A humanoid robot carries two lithium batteries on its back, 1.7 kWh together. They need a cover that the user takes off to change them. Datum: rear face of the battery wall, on the middle line, level with the shelf's top; y to the back, z up.

- Batteries: each 82 mm wide, 92 deep and 244 high, standing at x ±48, with lugs at the wall up to z 257.
- Shelf: 178 mm wide, 85 deep, 3 thick.
- Fixing points: M3 threads in the wall at x 0, z 82 and z 258.
- The cover fills an opening of 186.8 x 281.8 mm in the back shell, from z -8.4 to 273.4, with an even gap. The opening's corners are square, and its edge lies 12 to 37 mm from the wall.
- It should not stand out more than 110 mm from the wall.
- It must not feed a flame, and must bear knocks against door frames.
- 100 a year, painted.

The cover is a box open toward the wall, 186 x 281 mm and 97 deep. That leaves about 2.6 mm behind the batteries, and 0.4 mm all round at the wall. At the edge of the back shell's opening the lean of the walls has widened this gap to between 0.5 and 0.8 mm.

The cover's upper side edges are square, like the opening's corners, so the gap stays even there too. A bevel of 3.5 mm along them would leave a triangle open at each corner, about 3.4 mm from corner to bevel. Only the upper edge of the back is bevelled, by 3.5 mm: it lies more than 50 mm behind the opening. PC-ABS of grade V0 doesn't feed a flame and is tough enough for knocks.

A box this bulky would fill much of a powder printer's bed, so it is moulded even at 100 a year. The form allows a simple tool that opens in one direction: the walls are 2.4 mm thick, 1.9 on the groove's slanted sides, and lean by 0.6 degrees.

The fixing points lie on the middle line, where the batteries leave a gap of 14 mm. Two hollow bosses run to the wall, one through this gap and one just above the batteries, 11.4 mm across at the wall and about 13.4 at the outer end. A driver reaches the M3 screws through them, and each screw clamps 3 mm of plastic.

A groove 4 mm deep divides the back into two blocks, over the same gap.

The model, in OpenSCAD:

```openscad
// Back pack, drawn where it sits on the robot: the wall's rear face is at y = 53, the shelf's top at z = 1208.

$fn = 96;
eps = 0.01;

WALL = 2.4;
CLEAR = 3.4;  // M3

BAY_Y = 50;
BAY_SHEET = 3;
PACK_SCREWS = [[0, 1290], [0, 1466]];  // (x, z)
POST_GRIP = 3;

PIN_DRAFT = 0.6;

PACK_HALF = 93;
PACK_Y = [BAY_Y + BAY_SHEET, 150];
PACK_Z = [1200, 1481];

function slope(degrees) = tan(degrees);

function both_sides(corners) = concat(
    corners,
    [for (i = [len(corners) - 1 : -1 : 0]) [-corners[i][0], corners[i][1], corners[i][2]]]
);

function unit(v) = v / norm(v);

// The points of an arc of radius r that rounds corner p between its neighbours a and b.
function rounded(a, p, b, r) =
    r == 0 ? [p] :
    let (
        u = unit(a - p),
        v = unit(b - p),
        angle = acos(u * v),
        centre = p + unit(u + v) * r / sin(angle / 2),
        start = p + u * r / tan(angle / 2) - centre,
        from = atan2(start[1], start[0]),
        turn = (180 - angle) * sign(u[1] * v[0] - u[0] * v[1]),
        steps = ceil($fn * abs(turn) / 360)
    )
    [for (i = [0 : steps]) centre + r * [cos(from + turn * i / steps), sin(from + turn * i / steps)]];

// A polygon of corners (u, v, radius).
module outline(corners) {
    n = len(corners);
    xy = [for (c = corners) [c[0], c[1]]];
    polygon([
        for (i = [0 : n - 1])
            each rounded(xy[(i + n - 1) % n], xy[i], xy[(i + 1) % n], corners[i][2])
    ]);
}

// Bosses or core pins: d across at depth y0 behind the front face, wider toward y1.
module cones(points, d, y0, y1) {
    long = y1 - y0;
    for (p = points)
        translate([p[0], PACK_Y[0] + y0, p[1]])
            rotate([-90, 0, 0])
                cylinder(h = long, r1 = d / 2, r2 = d / 2 + long * slope(PIN_DRAFT));
}

// The back pack: two upright blocks with a groove between them.
module pack_body(wall, y0 = PACK_Y[0]) {
    y1 = PACK_Y[1];
    low = PACK_Z[0] + wall;
    high = PACK_Z[1] - wall;
    half = PACK_HALF - wall;
    lean = (y1 - y0) * slope(PIN_DRAFT);

    // of the back's upper edge only: the side edges stay square, to fill the opening's corners
    y = y1 - wall;
    z = high - lean;
    bevel = 3.5 - wall / 2;

    intersection() {
        translate([0, 0, low - 1])
            linear_extrude(high - low + 2)
                outline(both_sides([
                    [half, y0, 0],
                    [half - lean, y1 - wall, 14 - wall],
                    [9, y1 - wall, 6],
                    [4, y1 - 4 - wall, 4]
                ]));

        rotate([90, 0, 90])
            linear_extrude(2 * PACK_HALF + 20, center = true)
                difference() {
                    polygon([
                        [2 * y0 - y1, low - lean],
                        [2 * y1 - y0, low + 2 * lean],
                        [2 * y1 - y0, high - 2 * lean],
                        [2 * y0 - y1, high + lean]
                    ]);
                    polygon([
                        [y - bevel - 5, z + 5],
                        [y + 5, z - bevel - 5],
                        [y + 5, z + 5]
                    ]);
                }
    }
}

difference() {
    pack_body(0);

    // room, with the screw bosses left standing
    difference() {
        pack_body(WALL, PACK_Y[0] - eps);
        cones(PACK_SCREWS, 11.4, -2 * eps, 100);
    }

    // bores
    cones(PACK_SCREWS, 8.4, POST_GRIP, 100);
    cones(PACK_SCREWS, CLEAR, -eps, POST_GRIP + eps);
}
```
